Design the clean-water tank for a floor-scrubbing robot. It must hold 5 L below a standpipe whose mouth is at z 339. Origin: floor under the axle, x forward, y left, z up.

It stands on a mat at z 157.3; the frame above begins at z 349, but a screw through it at x 65, y −129 ends at z 346.8. A dirty-water tank lies behind x −67, a blower beyond y 40, and a frame lip beyond y −172, whose screw heads at x ±44, z 329.5 reach in to y −169.8. A 16 mm post stands at x −72, y −160. A level sensor's face at x 86, y −60 must touch it. Deck and upper frame each have a window, 65 × 77 mm with 16 mm corners, centred at x 20, y −22; the deck's top is at z 152.3. Under the deck's window a battery reaches up to z 145; over the frame's, a lidar's screw head comes down to z 359.6. Nothing else holds the tank.

Openings: filler 25 mm on top at x −43, y −96; outlet 12 mm in the left side at x 55, z 172; drain 12 mm in the floor at x 66, y −149; standpipe grommet 16 mm in the floor at x −33, y −30. Sills can treble the water's 50 N. Yearly need: 600.

A closed hollow box with no seam to leak points to rotational moulding in HDPE. The mould is cheap enough for 600 a year, where two injected halves would need two moulds and a weld.

The body is 150 × 205 mm and 189 mm high, with 3.2 mm walls. Inside, about 283 cm² times 178 mm up to the standpipe's mouth gives 5.0 L, so the rated 5 L fits. Corners of 20 mm and edges of 8 mm let the powder flow and keep the body's wall even.

To hold the tank without screws through a wet wall, I let a 64 × 76 mm block of the same hollow shape stand out at top and bottom. It enters the windows of deck and frame with half a millimetre round it, and takes the sideways push of braking and sills. With a root that is sharp outside, the wall would thin there to 2.3 mm, just where that push bends it. So the root has an outside radius of 3 mm, which brings the wall to 3.5 mm; I ask the mat's designer to make its window 3 mm larger all round, to clear this radius.

Two gaps have to allow for this process, which keeps sizes only to about 1%. The body can come out 1.9 mm too high, and its right side 1.5 mm too far from the block, which has half a millimetre of play besides; with a flat top and a right side at y −169, the screw above and the screw heads on the lip would each be only 0.8 mm away. So the top has a dish 20 mm wide and 2 mm deep at x 65, y −129, which leaves 0.9 mm under the screw at worst. It also lies 2 mm lower in a band 8 mm wide round the block, or the root of a body that is too high would jam in the frame's window. The right side stands at y −167, at worst 0.8 mm from the screw heads.

Nor would a level sensor fixed to the deck be sure to touch the tank: the front can be 0.7 mm off, and the block's play adds 0.5 mm, so it could stand 1.2 mm clear or be pressed as hard. I have it stuck to the tank instead, with tape made for polyethylene, and ask the deck's designer to leave out its screw.

The four openings are drilled after moulding, because edges left by the mould would be too rough for push-in rubber seals.

The model, in CadQuery:

```python
"""Clean tank."""

import cadquery as cq

SHEET = 2.28
FILL = (-43, -96)
FILL_TUBE = 25
DECK_Z = 150
TOP_Z = 349
DECK_TOP = DECK_Z + SHEET
TOP_TOP = TOP_Z + SHEET
TANK_X, TANK_Y, TANK_R, TANK_EDGE, TANK_WALL = (-64, 86), (-167, 38), 20, 8, 3.2
MAT_T = 5
TANK_Z = (DECK_TOP + MAT_T, TOP_Z - 3)
TANK_KEY, TANK_KEY_AT, TANK_OUTLET, OUTLET_D = (64, 76, 16), (20, -22), (55, 172), 12
KEY_ROOT = 3  # outside radius
SINK = 2  # the top lies lower round the key and under a screw, as the body can come out too high
SINKS = [(TANK_KEY[0] + 16, TANK_KEY[1] + 16, TANK_KEY[2] + 8, TANK_KEY_AT), (20, 20, 8, (65, -129))]
OVERFLOW = (-33, -30)
OVERFLOW_GROMMET = (16, 11.4, 18.5, 21, 2)
DRAIN = (66, -149)  # in the floor, to empty the tank


def at_z(z, at=(0, 0)):
    return cq.Workplane("XY", origin=(*at, z))


def panel(width, height, radius):
    return cq.Sketch().rect(width, height).vertices().fillet(radius)


def key_root(z):
    """Selects the edges round the key at a height."""
    (x, y), across, along = TANK_KEY_AT, TANK_KEY[0] / 2 + 1, TANK_KEY[1] / 2 + 1
    return cq.selectors.BoxSelector(
        (x - across, y - along, z - 0.1), (x + across, y + along, z + 0.1), boundingbox=True
    )


def tank_body(wall=0):
    wide, long, middle = TANK_X[1] - TANK_X[0], TANK_Y[1] - TANK_Y[0], (sum(TANK_X) / 2, sum(TANK_Y) / 2)
    body = (
        at_z(TANK_Z[0] + wall, middle)
        .placeSketch(panel(wide - 2 * wall, long - 2 * wall, TANK_R - wall))
        .extrude(TANK_Z[1] - TANK_Z[0] - 2 * wall)
        .faces("|Z")
        .edges()
        .fillet(TANK_EDGE - wall)
    )
    for across, along, radius, at in SINKS:  # their sides slope at 45 degrees, and the wall follows them
        steps = ((0, 0.8 * wall), (SINK, 0.8 * wall - 2 * SINK))
        sections = [
            panel(across + grow, along + grow, radius + grow / 2).moved(cq.Location((0, 0, -deep)))
            for deep, grow in steps
        ]
        body = body.cut(at_z(TANK_Z[1] - wall, at).placeSketch(*sections).loft(ruled=True))
    key = (  # it stands in windows of the deck and the top frame
        at_z(DECK_Z - 4 + wall, TANK_KEY_AT)
        .placeSketch(panel(TANK_KEY[0] - 2 * wall, TANK_KEY[1] - 2 * wall, TANK_KEY[2] - wall))
        .extrude(TOP_TOP - DECK_Z + 9 - 2 * wall)
        .faces("|Z")
        .edges()
        .fillet(4.5 - wall)
    )
    # The key's roots lie in the tank's floor and in the bottom of the sink round the key
    roots = key_root(TANK_Z[0] + wall) + key_root(TANK_Z[1] - wall - SINK)
    return body.union(key).edges(roots).fillet(1.7 * wall if wall else KEY_ROOT)


tank = (
    tank_body()
    .cut(tank_body(TANK_WALL))
    .cut(at_z(TANK_Z[1] - 10).center(*FILL).circle(FILL_TUBE / 2).extrude(10))
    .cut(cq.Workplane("XZ", origin=(0, TANK_Y[1], 0)).center(*TANK_OUTLET).circle(OUTLET_D / 2).extrude(6))
    .cut(at_z(TANK_Z[0]).center(*DRAIN).circle(OUTLET_D / 2).extrude(6))
    .cut(at_z(TANK_Z[0]).center(*OVERFLOW).circle(OVERFLOW_GROMMET[0] / 2).extrude(6))
)

result = tank
```
